Two screw heads on top of each motor pod of a drone need a cover that stays on in vibration and rain, yet lifts off with a fingernail. Measured from the rim of the cup that holds them, the cup is 24.7 mm across outside and 22.2 mm inside, and 3.0 mm deep; the heads stand 1.8 mm high at y = ±8.4 mm. A central hole, 5.0 mm across at its lower edge, ends 5.6 mm below the rim, with free room down to 13 mm. The rim has a nail notch 6 mm wide and 0.8 mm deep on its -x side. The cover carries no load but its own weight and the snap. With four on each craft, 40,000 are made a year.

A snap fit needs no further screw, so the cap is moulded in PA6, which bends well. Two legs, 1.3 mm thick at the root, 1.1 mm at the barb and 2.4 mm wide, go down the central hole along x, clear of the screw heads.

Their barbs reach 0.4 mm past the hole's lower edge. Each leg bends inward by that much over about 6.1 mm. It is cut from a ring, so it is curved across, and at its root the outer face lies 0.85 mm from the neutral line. That face is stretched by 3 x 0.85 x 0.4 / 6.1² = 2.7%, below the 4% or so that even dry PA6 bears in a snap. The inner edges are squeezed by up to twice as much, which does not crack them. The barbs' backs lie at 45 degrees, so a pull at the rim slides them free again.

The disc is 24.2 mm across, just inside the cup's outside edge, 0.9 mm thick at its rim and crowned by 0.5 mm so that water runs off. Two curved ribs, 0.8 mm deep, centre it in the cup with 0.1 mm of play. They stop 20 degrees short of the x axis on each side, which leaves the nail notch open. Two slides in the mould form the barbs.

CAD program (CadQuery, mm):

```python
"""Pod cap, about the cup's axis; the cup's rim is at z = 85, and up is +z."""

import math

import cadquery as cq

WALL = 1.2
DRAFT = 1
RIB = 1.0
POD_R = 12.5
POD_TOP_Z = 80.6
CAP_HOLE_D = 5
HUB_TOP_Z, HUB_FLOOR = 85, 1.4
CAP_R, CAP_T, CAP_CROWN = 12.1, 0.9, 0.5
CAP_LEG_T, CAP_LEG_W, CAP_BARB, CAP_PLAY = 1.1, 2.4, 0.4, 0.05

leg_r, catch_z = CAP_HOLE_D / 2 - 0.1, POD_TOP_Z - WALL - CAP_PLAY
barb_r, barb_z = CAP_HOLE_D / 2 + CAP_BARB, catch_z - CAP_BARB - 0.1  # its back lies at 45 degrees, so that a nail frees it
leg = [(leg_r - CAP_LEG_T - 0.1, HUB_TOP_Z), (leg_r + 0.1, HUB_TOP_Z), (leg_r, catch_z), (barb_r, barb_z),
       (barb_r, barb_z - 0.3), (leg_r - 0.2, barb_z - 1.5), (leg_r - CAP_LEG_T, barb_z - 1.5)]
pad = (
    cq.Workplane(cq.Plane((0, 0, HUB_TOP_Z), (1, 0, 0), (0, 0, -1)))
    .rect(CAP_R, CAP_LEG_W)
    .extrude(HUB_TOP_Z - (barb_z - 2), taper=DRAFT)
)
legs = cq.Workplane("XZ").polyline(leg).close().revolve(360, (0, 0, 0), (0, 1, 0)).intersect(pad)

edge_r, crown_z = CAP_R - 0.1, HUB_TOP_Z + CAP_T + CAP_CROWN
crown_r = (edge_r**2 + CAP_CROWN**2) / (2 * CAP_CROWN)
crown_mid = (edge_r / 2, crown_z - crown_r + math.sqrt(crown_r**2 - (edge_r / 2) ** 2))
part = (
    cq.Workplane("XZ")
    .moveTo(0, HUB_TOP_Z)
    .lineTo(CAP_R, HUB_TOP_Z)
    .lineTo(edge_r, HUB_TOP_Z + CAP_T)
    .threePointArc(crown_mid, (0, crown_z))
    .close()
    .revolve(360, (0, 0, 0), (0, 1, 0))
    .union(legs)
)

# Two curved ribs that centre it in the cup
ring_r = POD_R - HUB_FLOOR - 0.1
rib = [(ring_r - RIB, HUB_TOP_Z), (ring_r, HUB_TOP_Z), (ring_r - 0.15, HUB_TOP_Z - 0.8), (ring_r - RIB + 0.1, HUB_TOP_Z - 0.8)]
curved_rib = cq.Workplane("XZ").polyline(rib).close().revolve(140, (0, 0, 0), (0, 1, 0))
for start in (20, 200):
    part = part.union(curved_rib.rotate((0, 0, 0), (0, 0, 1), start))

result = part
```
